Each sprung link of a crawler's running gear swings on one of these, six a machine and 360 a year. The pin sits in two 6 mm plates, reamed 16 H7, whose outer faces are 43 mm to either side of its middle, and carries two plain bushes of 16 mm bore and 17 mm length centred 28.3 mm out; a flat keeper 4 mm thick lies on one plate's outer face and must hold the pin against sliding and turning. The link moves through up to 26 degrees in wet grit, and when full reverse draws the belt tight round the front link, the load reaches 6.4 kN across the pin.

Half the load, 3.2 kN, passes from each bush to its plate over 11.7 mm. That bends the pin with 37 N m, and a 16 mm solid bar sees 93 MPa. The bushes carry 3,200 / (16 × 17) = 11.8 MPa, a modest pressure for plain bushes. C45 is strong enough as turned, but zinc plating will not keep rust off the running surface: it is soft, and the bushes and the grit soon rub it through. The pin is therefore cut from ground, hard-chromed C45 bar, 16 f7, which is sold for piston rods. Its cut ends are bare steel, clear of the bushes, and are greased on assembly.

The diameter is 15.97 mm, a sliding fit, so the pin can be pushed through both plates and both bushes at once. A press fit would have to be driven through the bushes' lining. The 1 mm chamfers lead it in.

It is 86 mm long and ends flush with the plates, so the keeper lies flat. One end has two M4 threads, 8 mm deep and 4 mm to either side of the axis, which tie the pin to the keeper. A single screw on the axis would hold the pin against turning by friction alone, and a bush that drags on grit could turn the pin and undo the screw. Two screws off the axis hold it positively, as the keeper has a screw of its own in the plate, 19 mm from the pin's axis. The holes hardly weaken the pin: they end 11.6 mm deep, where the bending has fallen to 3,200 × 8.6 = 27.5 N m. Even with the 9% that they take from the section's stiffness, that makes 75 MPa, less than the 93 at the bushes.

The keeper's designer is asked for two 4.5 mm holes, 8 mm apart, in place of the one on the pin's axis. M4 × 10 cap screws then reach 6 mm into the pin, and their 7 mm heads clear each other by 1 mm.

The model, in OpenSCAD:

```openscad
// Pivot pin.

$fn = 96;

PLATE_T = 6;
TRUSS_IN = 37;
TRUSS_OUT = TRUSS_IN + PLATE_T;
PIN_D = 15.97;  // 16 f7: ground, hard-chromed C45 bar
PIN_TAP = 8;
PIN_DRILL = 11;
PIN_SCREW_X = 4;  // off the axis, so that the keeper holds the pin against turning
PIN_CHAMFER = 1;

eps = 0.01;

// Blind tapped hole with its drill point, below z = 0.
module tapped(tap, core, thread, depth) {
    point = depth + core / 2 / tan(70);
    rotate_extrude()
        polygon([
            [0, eps],
            [tap / 2, eps],
            [tap / 2, -thread],
            [core / 2, -thread],
            [core / 2, -depth],
            [0, -point]
        ]);
}

// Round bar, centred on the origin, with both ends chamfered.
module bar(d, length, c) {
    r = d / 2;
    h = length / 2;
    rotate_extrude()
        polygon([
            [0, -h],
            [r - c, -h],
            [r, -h + c],
            [r, h - c],
            [r - c, h],
            [0, h]
        ]);
}

difference() {
    bar(PIN_D, 2 * TRUSS_OUT, PIN_CHAMFER);
    for (x = [-PIN_SCREW_X, PIN_SCREW_X])
        translate([x, 0, TRUSS_OUT])
            tapped(4, 3.3, PIN_TAP, PIN_DRILL);
}
```
